Folding arm of a small quadcopter; 400,000 a year. Datum: pivot axis, x outward, z from the ground.
- Turns on a lower post (5.2 mm across at z 3.7, 5.1 mm at z 9.4, then 3.5 mm to z 16.5) and an upper boss (from z 16.5, 2.8 mm across there and 2.9 mm at z 22.7). Held down at z 23.35.
- A sprung nose on its +y side at z 19.9 to 22.9, 2.6 mm from the axis when free, must catch it open and at 135°.
- Open stop: a wall at y −2.2, from x −4.4 inward. The arm folds anticlockwise.
- Motor 6 x 17 mm, axis z 11.4, front face x 29.6. Rotor axis x 37; upper bush 3.5 x 1.5 mm from z 13.1; gear 9.3 mm across.
- Lamp at x 8.8. Four 0.55 mm leads leave at the top.
- A cover closes it from below at z 10.7, with four 1.1 mm pegs at x 13.2 and 23.4, y ±4.3, and a 1.2 mm thread-forming screw at x 43.6.
- Blades sweep to within 5.2 mm of the pivot above z 16.
- Lift 0.19 N; 1 m drops.

The arm takes the crashes and turns on plain plastic journals, so it is nylon, with a skin of only 0.62 mm because four arms add up.

The barrel is 8 mm across at the root and 6.8 mm above z 13.5, which clears the blade tips. Its bore runs on the lower post, and a narrow journal above z 19 on the upper boss. Beside that journal a closed channel, 0.7 mm wide, takes the leads up, clear of the boss. Two notches 0.35 mm deep catch the nose, which still presses at their floors. A lug at the foot of the barrel meets the open stop.

The upper half of the motor's seat has two ribs that squeeze the can by 0.045 mm and stop it turning. Two cross slots and four slanted vents let its heat out. The pod at the end holds the gear and, in a neck above it, the upper bush. Everything opens up or down, so there are no slides.

CAD program (CadQuery, mm):

```python
"""Arm."""

import math
import cadquery as cq

DRAFT = 0.6
SKIN = 0.62  # nylon arms
REACH = 37
FOLD = 135
RIM_Z = 22.9
BARREL_R, SLEEVE_R = 4, 3.4
SEAT_Z, BARREL_Z0, BARREL_Z1, SLEEVE_Z = 3.7, 6.7, 13.5, 23.1
BORE_R = 2.5
JOURNAL_Z = 19
PIVOT_PLAY = 0.07
POST_Z = 16.5
CHANNEL_R, CHANNEL_W, CHANNEL_ANGLE, CHANNEL_ARC = 2.35, 0.7, 135, 44  # for the leads, beside the upper journal
LEAF_Z = 19.9
DETENT_DEPTH = 0.35
OPEN_FLANK = 45
SHUT_FLANK = 55
STOP_REACH, STOP_T, STOP_Z0, STOP_Z1 = 6.4, 2.6, 4.9, 7.8
DUCT = 2.4
DUCT_TIP = 4.4
ARM_HALF, FLANGE_Z0, SEAM_Z, FLANGE_Z1 = 3.9, 8.9, 10.7, 12.5
AXIS_Z = 11.4
MOTOR_R = 3
MOTOR_X = 29.6
SEAT_R = MOTOR_R + 0.03
HUMP_R, NOSE_R = SEAT_R + SKIN, 2.85
POD_R = 5.55
POD_Z1 = 13.3
NECK_R = 2.3
NECK_Z = 15.3
LUG_XS, LUG_Y, LUG_R, PEG_R = (13.2, 23.4), 4.3, 1.15, 0.5
TIP_X = 43.6
COVER_X = 11.8  # where the cover's seam begins
HUMP_X, RIDGE_R, RIDGE_Z = 6.6, 2.4, 12.5
GRIP_XS = (14.6, 23.5)  # ribs that squeeze the motor
SLOT_XS, SLOT_W = (18.9, 28.7), 1.8
VENT_XS, VENT_Y = (21.9, 25.9), 1.9
LAMP_X = 8.8
PINION_X = 31.2
PINION_L = 3
CROWN_Z = 8.75
CROWN_HUB_Z = 13.1
END_FLOAT = 0.15  # of the crown gear between its bushes; the teeth stay in mesh at both ends of it
SHAFT_R = 1
BUSH_R = 1.75
BUSH_L = 1.5
BUSH_ZS = (CROWN_Z - END_FLOAT - BUSH_L, CROWN_HUB_Z)
SCREW = 1.2
BOSS_R = 1.4
PILOT = 0.8  # share of a screw's diameter
PILOT_R = PILOT * SCREW / 2


def lean(height):
    """What the draft takes off over that height."""
    return height * math.tan(math.radians(DRAFT))


def turned(*profile, angle=360):
    """A solid about z, from (radius, height) corners."""
    return cq.Workplane("XZ").polyline(profile).close().revolve(angle, (0, 0, 0), (0, 1, 0))


def spun(solid, angle):
    """The solid, turned about the z axis."""
    return solid.rotate((0, 0, 0), (0, 0, 1), angle)


def level(z):
    """A horizontal workplane at that height."""
    return cq.Workplane("XY", origin=(0, 0, z))


def bore_radius(z):
    """The drafted bore of an arm's barrel, below its upper journal."""
    return BORE_R + lean(JOURNAL_Z - z)


def block(x0, x1, y0, y1, z0, z1, taper=0):
    """A box with those sides at z0, which narrows toward z1 by the taper."""
    return (
        cq.Workplane("XY", origin=((x0 + x1) / 2, (y0 + y1) / 2, z0))
        .rect(abs(x1 - x0), abs(y1 - y0))
        .extrude(z1 - z0, taper=taper)
    )


def along_motor(radius, x0, x1, z=AXIS_Z):
    """A cylinder on the motor's axis."""
    return cq.Workplane("YZ", origin=(x0, 0, z)).circle(radius).extrude(x1 - x0)


NOTCH_R = SLEEVE_R - lean(RIM_Z - BARREL_Z1) - DETENT_DEPTH


def detent_vee(radius, high):
    """The nose and its notch, on the pivot's y axis. Friction draws the nose in as the arm is folded, so the flank that holds it open is the flatter."""
    run = lambda flank: 0.1 + high / math.tan(math.radians(flank))
    return [(-run(SHUT_FLANK), radius + high), (-0.1, radius), (0.1, radius), (run(OPEN_FLANK), radius + high)]


def arm_plan(start):
    """The arm's outline from x = start: straight, then flaring into the gear pod."""
    meet_x = REACH + POD_R * math.cos(math.radians(106))
    meet_y = POD_R * math.sin(math.radians(106))
    flare_x, flare_y = math.cos(math.radians(16)), math.sin(math.radians(16))
    return (
        level(SEAM_Z)
        .moveTo(start, -ARM_HALF)
        .lineTo(25, -ARM_HALF)
        .spline([(meet_x, -meet_y)], tangents=[(1, 0), (flare_x, -flare_y)], includeCurrent=True)
        .threePointArc((REACH + POD_R, 0), (meet_x, meet_y))
        .spline([(25, ARM_HALF)], tangents=[(-flare_x, -flare_y), (-1, 0)], includeCurrent=True)
        .lineTo(start, ARM_HALF)
        .close()
    )


LUGS = [(x, side * LUG_Y) for x in LUG_XS for side in (-1, 1)]


def tunnel(radius, x0, x1, z=AXIS_Z):
    """A round-topped room along the arm, open downward."""
    return (
        cq.Workplane("YZ", origin=(x0, 0, 0))
        .moveTo(radius, z)
        .threePointArc((0, z + radius), (-radius, z))
        .lineTo(-radius - 0.03, 6)
        .lineTo(radius + 0.03, 6)
        .close()
        .extrude(x1 - x0)
    )


def motor_seat(start):
    """Radius, start and end of each stretch of the motor's seat: two ribs squeeze the can."""
    xs = [start, *(x + step for x in GRIP_XS for step in (0, 0.8)), MOTOR_X]
    return [(MOTOR_R - 0.045 if k % 2 else SEAT_R, x0, x1) for k, (x0, x1) in enumerate(zip(xs, xs[1:]))]


def arm_room():
    """What lies inside the arm: wire way, lamp room, motor seat, pinion tunnel and gear pod."""
    room = (
        block(0, 4.4, -1.2, 1.2, SEAT_Z - 0.5, BARREL_Z1 + 0.1, DRAFT)
        .union(tunnel(RIDGE_R - SKIN, 4.1, HUMP_X + 1.5, RIDGE_Z))
        .union(block(4.2, HUMP_X + 1.4, 0.05 - SEAT_R, SEAT_R - 0.05, 6, FLANGE_Z1 - 0.7))
    )
    for radius, x0, x1 in motor_seat(HUMP_X + 1.3):
        room = room.union(tunnel(radius, x0, x1))
    room = room.union(tunnel(NOSE_R - 0.65, MOTOR_X, PINION_X + PINION_L + 0.4))
    pod = turned((0, 6), (POD_R - SKIN, 6), (POD_R - SKIN, FLANGE_Z1 - 0.3), (POD_R - 1.15, POD_Z1 - SKIN), (BUSH_R + 0.25, POD_Z1 - SKIN), (BUSH_R - 0.03, BUSH_ZS[1]),
                 (BUSH_R - 0.03, BUSH_ZS[1] + BUSH_L), (0, BUSH_ZS[1] + BUSH_L))
    return room.union(pod.translate((REACH, 0, 0)))


def lead_channel():
    """A closed way beside the upper journal, in which the leads turn with the arm, clear of the top shell's boss"""
    z0, z1 = JOURNAL_Z - 0.7, SLEEVE_Z + 0.1
    low = (CHANNEL_W - 0.06) / 2
    high = low + lean(z1 - z0)
    bend = turned((CHANNEL_R - low, z0), (CHANNEL_R + low, z0), (CHANNEL_R + high, z1), (CHANNEL_R - high, z1), angle=CHANNEL_ARC)
    end = turned((0, z0), (low, z0), (high, z1), (0, z1), angle=180)  # half round
    channel = (
        bend
        .union(spun(end, 180).translate((CHANNEL_R, 0, 0)))
        .union(spun(end.translate((CHANNEL_R, 0, 0)), CHANNEL_ARC))
    )
    return spun(channel, CHANNEL_ANGLE - CHANNEL_ARC / 2)


def arm_windows():
    """Cross slots and slanted vents over the motor, and three ovals over the lamp."""
    windows = level(FLANGE_Z1 + 0.15).pushPoints([(x, 0) for x in SLOT_XS]).rect(SLOT_W, 2 * ARM_HALF)
    for x, slant in zip(VENT_XS, (1, -1)):
        for side in (-1, 1):
            windows = windows.pushPoints([(x, side * VENT_Y)]).slot2D(2.5, 0.7, -45 * slant * side)
    return (
        windows
        .pushPoints([(LAMP_X + 0.6, -2.15), (LAMP_X, 0), (LAMP_X + 0.6, 2.15)])
        .slot2D(2.7, 1.05)
        .extrude(3)
    )


slim = SLEEVE_R - lean(SLEEVE_Z - BARREL_Z1)

# Flange, humps and gear pod
arm = (
    along_motor(HUMP_R, HUMP_X, MOTOR_X)
    .edges("<X")
    .fillet(1.2)
    .union(along_motor(RIDGE_R, 2, HUMP_X + 2, RIDGE_Z))
    .union(along_motor(NOSE_R, MOTOR_X, REACH - 1))
    .intersect(block(0, REACH, -POD_R, POD_R, FLANGE_Z1 - 0.4, SLEEVE_Z))
    .union(arm_plan(1).extrude(FLANGE_Z1 - SEAM_Z))
    .union(block(1, COVER_X, -ARM_HALF, ARM_HALF, FLANGE_Z0 - 0.2, SEAM_Z))
)
pod_top = turned((0, FLANGE_Z1), (POD_R - 0.05, FLANGE_Z1), (POD_R - 0.9, POD_Z1), (NECK_R, POD_Z1), (NECK_R - 0.03, NECK_Z), (0, NECK_Z))
arm = arm.union(pod_top.translate((REACH, 0, 0)))
for angle, reach in ((0, 3.5), (90, 3.5), (180, 5.5), (270, 3.5)):
    web = (
        cq.Workplane("XZ")
        .polyline([(NECK_R - 0.3, POD_Z1 - 0.1), (reach, POD_Z1 - 0.1), (reach, POD_Z1 + 0.1), (NECK_R + 0.15, NECK_Z - 0.3), (NECK_R - 0.3, NECK_Z - 0.3)])
        .close()
        .extrude(0.35, both=True)
    )
    arm = arm.union(spun(web, angle).translate((REACH, 0, 0)))

# Barrel, and the lug that stops it when open
arm = arm.union(turned((0, SEAT_Z), (SLEEVE_R - 0.04, SEAT_Z), (SLEEVE_R, BARREL_Z0), (BARREL_R + 0.03, BARREL_Z0), (BARREL_R + 0.03, FLANGE_Z0), (BARREL_R - 0.02, BARREL_Z1 - 0.3), (BARREL_R - 0.3, BARREL_Z1), (SLEEVE_R, BARREL_Z1), (slim, SLEEVE_Z), (0, SLEEVE_Z)))
stop = DUCT - lean(RIM_Z - STOP_Z1)
arm = arm.union(
    level(STOP_Z0)  # low enough for the next arm's tip to fold over it
    .polyline([(-STOP_REACH, -stop), (-STOP_REACH, -stop - STOP_T / 2), (-3.8, -stop - STOP_T), (1.5, 0.45 - SLEEVE_R), (0.2 - SLEEVE_R, -0.5), (0.1 - DUCT_TIP, -stop)])
    .close()
    .extrude(STOP_Z1 - STOP_Z0)
)

# Lugs for the cover's pegs and screw
arm = arm.union(level(SEAM_Z).pushPoints(LUGS).circle(LUG_R).extrude(FLANGE_Z1 - SEAM_Z - 0.1))
arm = arm.union(level(SEAM_Z).center(TIP_X - 1, 0).slot2D(2 + 2 * LUG_R, 2 * LUG_R).extrude(POD_Z1 - SEAM_Z - 0.1))
arm = arm.cut(arm_room())

# Bores: the barrel turns on the lower shell's post and on the top shell's boss
journal = [(BOSS_R + lean(z - POST_Z) + PIVOT_PLAY, z) for z in (JOURNAL_Z, SLEEVE_Z - 0.4)]
arm = arm.cut(turned((0, SEAT_Z), (bore_radius(SEAT_Z) + 0.15, SEAT_Z), *[(bore_radius(z), z) for z in (SEAT_Z + 0.3, JOURNAL_Z)], *journal, (BOSS_R + 0.3, SLEEVE_Z), (0, SLEEVE_Z)))
arm = arm.cut(lead_channel())
arm = arm.cut(
    level(SEAM_Z)
    .pushPoints(LUGS)
    .polygon(6, 2 * PEG_R / math.cos(math.radians(30)))  # six flats crush the round peg
    .pushPoints([(TIP_X, 0)])
    .circle(PILOT_R)
    .pushPoints([(REACH, 0)])
    .circle(SHAFT_R + 0.2)
    .extrude(6)
)

# Detent notches, open and folded
notch = level(LEAF_Z).polyline(detent_vee(NOTCH_R, 1)).close().extrude(SLEEVE_Z - LEAF_Z)
arm = arm.cut(notch).cut(spun(notch, -FOLD))
arm = arm.cut(arm_windows())

result = arm
```
